- In a drum-shaped robot, an open gap separates two rings of light panels. This part edges the gap, once below and once above. Distances count from the drum's axis.
- Eight corner posts end against it, at 22.5° and every 45° on. Each takes a 3.5 mm tapping screw at a radius of 251.1 mm and has a 3 mm peg at 259.8 mm.
- Sixteen sheet posts stand on its other face, two to a side, 50 mm left and right of the side's middle. Each has a 4 mm rivet 232 mm out, and a tab 3.5 x 1.5 mm, flush with the side at 245 mm and 7.25 mm to the right of the rivet.
- Sensor brackets need two 3.5 mm screws a side, 20 mm apart and 232 mm out.
- Light panels begin outside 245 mm. A door passes inside, up to 216 mm. In assembly the lower ring goes down over a plate that reaches 218.5 mm at the four diagonal sides.
- Lifting the robot puts 19 N on each sheet post.
- 10 a year, for indoor use.

Everything that meets this part needs a hole in one plane, so it's a flat octagonal ring, cut by laser from 5052 sheet and powder coated. One pattern with all the holes serves both places.

The outer sides lie at 245 mm and the inner ones at 222 mm. That leaves a band 23 mm wide and keeps 6 mm clear of the door's path and 3.5 mm clear of the plate.

Between corner screws a side spans 192 mm, with 19 N at 46 mm from each end: 19 x 46 = 874 N mm. At a rivet hole 18.8 mm of width is left. In 3.04 mm sheet the stress is 874/(18.8 x 3.04²/6) = 30 MPa; half the thickness would make it 120 MPa and let the side sag.

The pegs get 3.4 mm holes, to place the posts before their screws go in. Notches 4.1 mm wide and 1.8 mm deep take the tabs, so a post with a single rivet can't turn.

The model, in build123d:

```python
"""Frame ring."""

from math import cos, pi, radians, sin
from build123d import *

SIDES = (1, -1)
SHEET = 1.52
PLATE = 3.04
RIVET_HOLE = 4.2
TAPPING_HOLE = 4
NEST_PLAY = 0.3  # a side, for bends and coat where a post's tab goes into its notch
BAYS = 8
BODY_FLAT = 245
CORNER_SCREW_INSET, PEG_INSET = 13, 5
PEG_HOLE = 3.4
RING_W = 23
GAP_POST_X = 50
GAP_POST_W = 18
GAP_TAB_W = 3.5
RIVET_INSET = 13
GAP_TAB_X = (GAP_POST_W - GAP_TAB_W) / 2
SONAR_SCREWS = 20


def pair(spacing, x=0, y=0):
    return [(x + s * spacing / 2, y) for s in SIDES]


def around(radius, count, start=0):
    turns = [radians(start + 360 * k / count) for k in range(count)]
    return [(radius * cos(t), radius * sin(t)) for t in turns]


def corners(flat, bays):
    """Corners of a frame that has a flat toward -y, counter-clockwise from the one at that flat's +x end."""
    return around(flat / cos(pi / bays), bays, 180 / bays - 90)


def in_bay(bay, across, out, bays=BAYS):
    """The point that lies so far across a bay and so far out from the axis."""
    turn = 2 * pi * bay / bays
    return across * cos(turn) + out * sin(turn), across * sin(turn) - out * cos(turn)


def corner_holes(flat, bays):
    """Screw and peg holes of the seam posts in a frame."""
    with BuildSketch() as holes:
        with Locations(corners(flat - CORNER_SCREW_INSET, bays)):
            Circle(TAPPING_HOLE / 2)
        with Locations(corners(flat - PEG_INSET, bays)):
            Circle(PEG_HOLE / 2)
    return holes.sketch


GAP_RIVETS = [in_bay(k, s * GAP_POST_X, BODY_FLAT - RIVET_INSET) for k in range(BAYS) for s in SIDES]

with BuildPart() as ring:
    with BuildSketch():
        Polygon(corners(BODY_FLAT, BAYS), align=None)
        Polygon(corners(BODY_FLAT - RING_W, BAYS), align=None, mode=Mode.SUBTRACT)
        with Locations(GAP_RIVETS):
            Circle(RIVET_HOLE / 2, mode=Mode.SUBTRACT)
        with PolarLocations(0, BAYS), Locations(pair(2 * GAP_POST_X, GAP_TAB_X, -BODY_FLAT)):
            Rectangle(GAP_TAB_W + 2 * NEST_PLAY, 2 * (SHEET + NEST_PLAY), mode=Mode.SUBTRACT)
        with Locations([in_bay(k, s * SONAR_SCREWS / 2, BODY_FLAT - RIVET_INSET) for k in range(BAYS) for s in SIDES]):
            Circle(TAPPING_HOLE / 2, mode=Mode.SUBTRACT)
    extrude(amount=PLATE)
    extrude(corner_holes(BODY_FLAT, BAYS), PLATE, mode=Mode.SUBTRACT)

result = ring.part
```
